Under a 50 kg granule hopper, this piece meters the flow and shuts it off. One per drone, 200 a year.

Datum is the outlet's axis at the top of the housing floor. The floor has two openings opposite each other, each 80° wide, from 16 to 43 mm radius. A 22 mm pilot stands 5 mm high in the middle. The surrounding wall is 103.6 mm in bore.

A servo pinion, module 1.5 with 26 teeth and 20° pressure angle, stands 69 mm from the axis. Its teeth reach from 2 mm below the floor's top to 2.1 mm above. It can give 3.8 N m at the gate.

A fixed ring lies 3.4 mm above the floor. Under it a 2 mm felt wiper, 86 to 94 mm in diameter, needs squeezing by a quarter. Travel from shut to open should be 90°. Fertiliser is corrosive and abrasive.

The pinion's centre distance asks for 66 teeth: 1.5 x (66 + 26) / 2 = 69 mm. I cut them round the whole disc, so gate and gear are one flat piece, 102 mm across the tips.

The disc has two openings like those in the floor, turned by 90°. When shut, the metal between them overlaps each floor opening by 10° at both ends. A 22.3 mm bore turns on the pilot.

The felt should be 1.5 mm when squeezed, which leaves 1.9 mm for the gate. It runs on the plain rim inside the tooth roots, so granules stay out of the teeth. Peak tooth force is 3.8 N m / 49.5 mm = 77 N, about 65 MPa at the root.

I use 304 stainless for the fertiliser. The blank is laser-cut, then the teeth are hobbed in stacks, which gives a truer flank than the laser.

The part in CadQuery (millimetres):

```python
"""Hopper gate."""

import math
import cadquery as cq

BOTH = (1, -1)


def sin(angle):
    return math.sin(math.radians(angle))


def cos(angle):
    return math.cos(math.radians(angle))


def tan(angle):
    return math.tan(math.radians(angle))


PORT_R = (16, 43)
PORT_ANGLE = 80
GATE_PILOT = 22
GATE_T = 1.9
GATE_MODULE = 1.5
GATE_TEETH = 66
BACKLASH = 0.1


def gear(module, teeth):
    """A 20 degree involute spur gear, with a tooth on +x."""
    pitch_r = module * teeth / 2
    base, tip, root = pitch_r * cos(20), pitch_r + module, pitch_r - 1.25 * module

    def spot(r, k, side):
        roll = math.acos(base / r)
        half = (math.pi * module / 2 - BACKLASH) / (2 * pitch_r) + tan(20) - math.radians(20) - math.tan(roll) + roll
        turn = 2 * math.pi * k / teeth + side * half
        return r * math.cos(turn), r * math.sin(turn)

    outline = cq.Workplane("XY").moveTo(*spot(root, 0, -1))
    for k in range(teeth):
        if k > 0:
            outline = outline.lineTo(*spot(root, k, -1))
        outline = (
            outline.threePointArc(spot(pitch_r, k, -1), spot(tip, k, -1))
            .lineTo(*spot(tip, k, 1))
            .threePointArc(spot(pitch_r, k, 1), spot(root, k, 1))
        )
    return outline.close()


def ports(heading):
    """The two metering openings."""
    inner, outer = PORT_R
    sketch = cq.Workplane("XY")
    for middle in (heading, heading + 180):
        end, start = [middle + s * PORT_ANGLE / 2 for s in BOTH]
        sketch = (
            sketch.moveTo(inner * cos(start), inner * sin(start))
            .lineTo(outer * cos(start), outer * sin(start))
            .threePointArc((outer * cos(middle), outer * sin(middle)), (outer * cos(end), outer * sin(end)))
            .lineTo(inner * cos(end), inner * sin(end))
            .threePointArc((inner * cos(middle), inner * sin(middle)), (inner * cos(start), inner * sin(start)))
            .close()
        )
    return sketch


gate = (
    gear(GATE_MODULE, GATE_TEETH)
    .extrude(GATE_T)
    .cut(ports(90).extrude(GATE_T))
    .faces(">Z")
    .workplane(origin=(0, 0, 0))
    .hole(GATE_PILOT + 0.3)
)

result = gate
```
